Two sprung plungers press rollers onto the detent cam of a switch. Measure from the roller's axis, outward along the travel.
- The roller is 8 mm in diameter and 6.4 mm long, on a loose 3 x 14 mm steel axle that lies parallel to the shaft. The cam is 5 mm thick and runs under the middle of the roller.
- The plunger slides in a moulded channel, closed by a steel cover: 14.4 mm deep along the shaft, and 20.0 mm wide at the floor, 20.3 mm at the cover. With the roller on the cam's crest, this width ends 20 mm from the roller's axis. Beyond that the channel is only 14.3 to 14.6 mm wide, for the spring alone.
- A coil spring of 14 mm outside diameter, with a second one inside it, pushes it inward with up to 486 N. At the cam's crest the channel's end is 36 mm from the roller's axis, and the spring needs 29 mm of that.
- Travel is 7.7 mm.
- It must slide without jamming and go together by hand.
- 40,000 a year.

A piece that slides in a moulded channel, at 40,000 a year, suits injection moulded PA6-GF30. The mould opens along the travel, so every feature is open at the nose or at the tail.

- A 7 mm slot in the nose takes the roller and straddles the cam, between prongs about 3.5 mm thick.
- The axle drops into 3 mm seats that are open at the nose. The spring holds it there, so nothing is drilled or pressed in. At 486 N the seats bear about 23 MPa.
- The spring sits 7 mm behind the axle, on a floor 2.5 mm thick.
- Two skirts, about 2 mm thick, run 12 mm back beside the spring. They bring the guided length to 21.5 mm against a width of 19.6 mm, which limits tilting without taking any of the spring's length.

CAD program (build123d, mm):

```python
"""Plunger. The roller's axis is X. A fork straddles the cam, and two skirts flank the spring."""

from build123d import *

DRAFT, FIT_DRAFT = 1, 0.6
PLAY = 0.2
DETENT_SPRING = {"wire": 2.4, "outer": 14, "active_coils": 8, "free_length": 42, "fitted_length": 29}
DETENT_DEEP = DETENT_SPRING["outer"] + 2 * PLAY
ROLLER_D = 8
ROLLER_L = 6.4
AXLE_D = 3
PLUNGER_W, PLUNGER_H, PLUNGER_WALL, PLUNGER_R, FORK = 19.6, 14, 2.5, 0.6, 2.5
SPRING_SEAT, SKIRT = ROLLER_D / 2 + 0.5 + PLUNGER_WALL, 19  # from the roller's axis


def drafted(sketch, start, end, angle=DRAFT):
    """The sketch at z = start, drawn to z = end and shrinking by its draft."""
    neutral = Plane((0, 0, start), z_dir=(0, 0, end - start))
    prisms = [Solid.extrude(Pos(Z=start) * face, (0, 0, end - start)) for face in sketch.faces()]
    return [prism.draft([f for f in prism.faces() if abs(f.normal_at().Z) < 0.5], neutral, angle) for prism in prisms]


root = SPRING_SEAT - PLUNGER_WALL
with BuildSketch() as section:
    RectangleRounded(PLUNGER_H, PLUNGER_W, 1)
with BuildSketch() as fork:
    Rectangle(ROLLER_L + 3 * PLAY, 2 * PLUNGER_W)
with BuildSketch() as spring_room:
    Rectangle(2 * PLUNGER_H, DETENT_DEEP + 2 * PLUNGER_R)
with BuildPart() as plunger:
    add(drafted(section.sketch, SPRING_SEAT, -FORK, FIT_DRAFT) + drafted(section.sketch, SPRING_SEAT, SKIRT, FIT_DRAFT))
    for core, end in ((*drafted(fork.sketch, -FORK, root, FIT_DRAFT), -1), (*drafted(spring_room.sketch, SKIRT, SPRING_SEAT, FIT_DRAFT), 0)):
        add(core.fillet(PLUNGER_R, core.edges().group_by(Axis.Z)[end]), mode=Mode.SUBTRACT)
    with BuildSketch(Plane.YZ):  # the spring keeps the axle in these open seats
        with Locations((0, -FORK)):
            SlotCenterToCenter(2 * FORK, AXLE_D, rotation=90)
    extrude(amount=PLUNGER_H, both=True, mode=Mode.SUBTRACT)

result = plunger.part
```
